A small control transformer has to be held together and stood on a steel shelf. It has one clamp on each side, both alike, so 3,000 are needed a year.

Datum is the centre of the laminated core: x through the stack, y along the shelf, z up. The core is 66 long and 55 high, and the stack's faces lie at x ±11. Four M4 bolts pass through at y ±27.5, z ±22. The coil former, 43 wide and 32.6 high, stands out beyond both faces. The shelf's top is at z −31.5. For this side its M4 screw comes from below at x 4.5, y 22, and nothing can hold a nut there.

The transformer weighs about 0.7 kg and sees the jolts of a circuit breaker.

Two jobs, pressing the laminations and standing on the shelf, suit one angle of 2 mm DC01, laser cut, folded once and zinc plated.

The upright web lies on the stack's face and takes the four bolts in 4.5 mm holes. A window of 45 x 34 mm lets the coil former through with 1 mm at each side, and leaves a frame about 10 mm wide to press on the core's edge.

The foot turns inward under the core, so the clamp needs no extra floor space. It ends 0.5 mm short of the middle, which leaves room for the opposite clamp. Its top lies 2 mm below the laminations. As no nut can be held there, the foot itself is tapped M4. That is under three turns of thread, enough for 0.7 kg. Holes close to the bend are drilled after folding.

The model, in build123d:

```python
"""Core clamp."""

import math
from build123d import *

def polar(centre, radius, angle):
    return (centre[0] + radius * math.cos(math.radians(angle)), centre[1] + radius * math.sin(math.radians(angle)))


def heading(a, b):
    return math.degrees(math.atan2(b[1] - a[1], b[0] - a[0]))


def grid(us, vs):
    return [(u, v) for u in us for v in vs]


def both(size):
    return (-size, size)


O = (0, 0)
THIN = 2
EI = 66
TONGUE, LIMB, WINDOW_H = EI / 3, EI / 6, EI / 2
CORE_BOLTS = grid(both((EI - LIMB) / 2), both((WINDOW_H + LIMB) / 2))
FORMER = 43
CLAMP_DROP = WINDOW_H / 2 + LIMB + 4
CLAMP_SCREW = (4.5, 22)
CUT = Mode.SUBTRACT
X, Y, Z = Vector(1, 0, 0), Vector(0, 1, 0), Vector(0, 0, 1)
AXES = {"x": X, "y": Y, "z": Z}
VIEWS = {"x": Plane.YZ, "y": Plane.XZ, "z": Plane.XY}


def view(axis, level):
    """The sketch plane square to an axis."""
    return Plane(AXES[axis] * level, VIEWS[axis].x_dir, VIEWS[axis].z_dir)


def outline(*corners):
    """A polygon; a third number rounds that corner."""
    if sum(a[0] * b[1] - a[1] * b[0] for a, b in zip(corners, corners[1:] + corners[:1])) < 0:
        corners = corners[::-1]
    with BuildSketch() as sketch:
        Polygon(*[c[:2] for c in corners], align=None)
        for radius in sorted({c[2] for c in corners if len(c) > 2}):
            fillet([sketch.vertices().sort_by_distance((*c[:2], 0))[0] for c in corners if c[2:] == (radius,)], radius)
    return sketch.sketch


def windows(points, width, height, radius=0):
    with BuildSketch() as sketch:
        with Locations(*points):
            RectangleRounded(width, height, radius) if radius else Rectangle(width, height)
    return sketch.sketch


def discs(points, d):
    with BuildSketch() as sketch:
        with Locations(*points):
            Circle(d / 2)
    return sketch.sketch


def folded(t, *path, radius=None):
    """The section of a sheet bent along its middle line; the inside radius is one thickness unless given."""
    radius = radius or t
    ways = [heading(a, b) for a, b in zip(path, path[1:])]
    sides = {1: [], -1: []}
    for point, before, after in zip(path, ways[:1] + ways, ways + ways[-1:]):
        turn = (after - before + 180) % 360 - 180
        for side, corners in sides.items():
            corner = polar(point, t / 2 / math.cos(math.radians(turn / 2)), before + turn / 2 + side * 90)
            corners.append((*corner, radius if turn * side > 0 else radius + t) if turn else corner)
    return outline(*sides[-1], *sides[1][::-1])


def prism(axis, start, end, sketch, mode=Mode.ADD):
    extrude(view(axis, min(start, end)) * sketch, abs(end - start), dir=AXES[axis], mode=mode)


def holes(axis, start, end, points, d):
    prism(axis, start, end, discs(points, d), CUT)


face, web, foot = TONGUE / 2, (TONGUE + THIN) / 2, THIN / 2 - CLAMP_DROP
with BuildPart() as part:
    prism("y", *both(EI / 2), folded(THIN, (0.5, foot), (web, foot), (web, WINDOW_H / 2 + LIMB)))
    prism("x", face, face + THIN, windows([O], FORMER + 2, WINDOW_H + 1, 1), CUT)
    holes("x", face, face + THIN, CORE_BOLTS, 4.5)
    holes("z", -CLAMP_DROP, THIN - CLAMP_DROP, [CLAMP_SCREW], 4)

result = part.part
```
